In a delivery robot, two uprights carry trays and a screen. This part joins them to four posts below. Positions in mm from the robot's vertical axis, x sideways, y rearward.
- Posts: M8 screws from above at (±88, −102) and (±100, 92).
- Uprights, 20 × 40, long side along y, centred at (±55, −115): two M5 screws each from below, at y −125 and −105. Their gussets take M5 at (±55, −67).
- Loaded trays and someone leaning on one bend the uprights rearward with 105 N·m in all.
- A cable trunk rises at (0, −88) through a grommet for a 28 mm hole.
- M4 threads: neck shell on radius 146 at ±70° and ±150° from the front; deck at (±105, −20), (±55, 100); camera bracket at (±20, −132).
- The neck shell's inside has a radius of 158.
- 2,000 a year, indoors.

The 105 N·m from the uprights has to reach posts 194 mm apart, so the part works as a plate in bending. At the gusset screws about 86 N·m is left, on some 267 mm of width. With 8 mm of thickness that gives 86,000 / (267 × 8² / 6) = 30 MPa, little for 6061-T6. The same 8 mm holds the M4 and M5 threads without nuts. Aluminium keeps weight down at this height, where it would make the robot easier to tip.

The outline is a plain disc of 154 mm radius, 4 mm inside the neck shell, which can therefore be lowered over it. The disc is laser-cut; its threaded holes are drilled and tapped in a jig. Indoors it needs no coating.

Holes for posts and uprights are clearance holes, 9 and 5.5 mm, since those threads lie in the neighbours.

The part in FreeCAD (millimetres):

```python
"""Top plate."""

import math
import FreeCAD as App
import Part
from FreeCAD import Vector

SIDES = (-1, 1)
CLEAR = {3: 3.4, 4: 4.5, 5: 5.5, 6: 6.6, 8: 9}  # ISO 273 medium
NECK_TAB_R, NECK_BEARINGS = 146, (-150, -70, 70, 150)
DECK_WELLS = [(-105, -20), (105, -20), (-55, 100), (55, 100)]
TOP_R = 154
TOP_T = 8
POSTS = [(s * x, y) for s in SIDES for x, y in ((88, -102), (100, 92))]
GROMMET_HOLE = 28
TRUNK_HOLE = (0, -88)
UPRIGHT_X = 55
UPRIGHT_Y = -115
UPRIGHT_REAR = UPRIGHT_Y + 20
UPRIGHT_CORES = [(s * UPRIGHT_X, UPRIGHT_Y + y) for s in SIDES for y in (-10, 10)]
GUSSET_HOLE = 28
NECK_BRACKET_SCREWS = [(-20, -132), (20, -132)]


def pierced(plate, *holes):
    """A flat plate less round holes, given as (spots, diameter)."""
    box = plate.BoundBox
    drills = [Part.makeCylinder(d / 2, box.ZLength + 2, Vector(x, y, box.ZMin - 1))
              for spots, d in holes for x, y in spots]
    return plate.cut(drills)


def polar(r, bearing):
    return r * math.sin(math.radians(bearing)), -r * math.cos(math.radians(bearing))


NECK_SCREWS = [polar(NECK_TAB_R, b) for b in NECK_BEARINGS]
GUSSET_SCREWS = [(s * UPRIGHT_X, UPRIGHT_REAR + GUSSET_HOLE) for s in SIDES]

blank = Part.makeCylinder(TOP_R, TOP_T)
result = pierced(blank, (POSTS, CLEAR[8]), ([TRUNK_HOLE], GROMMET_HOLE), (UPRIGHT_CORES, CLEAR[5]), (GUSSET_SCREWS, 5),
                 (NECK_SCREWS + DECK_WELLS + NECK_BRACKET_SCREWS, 4))
Part.show(result)
```
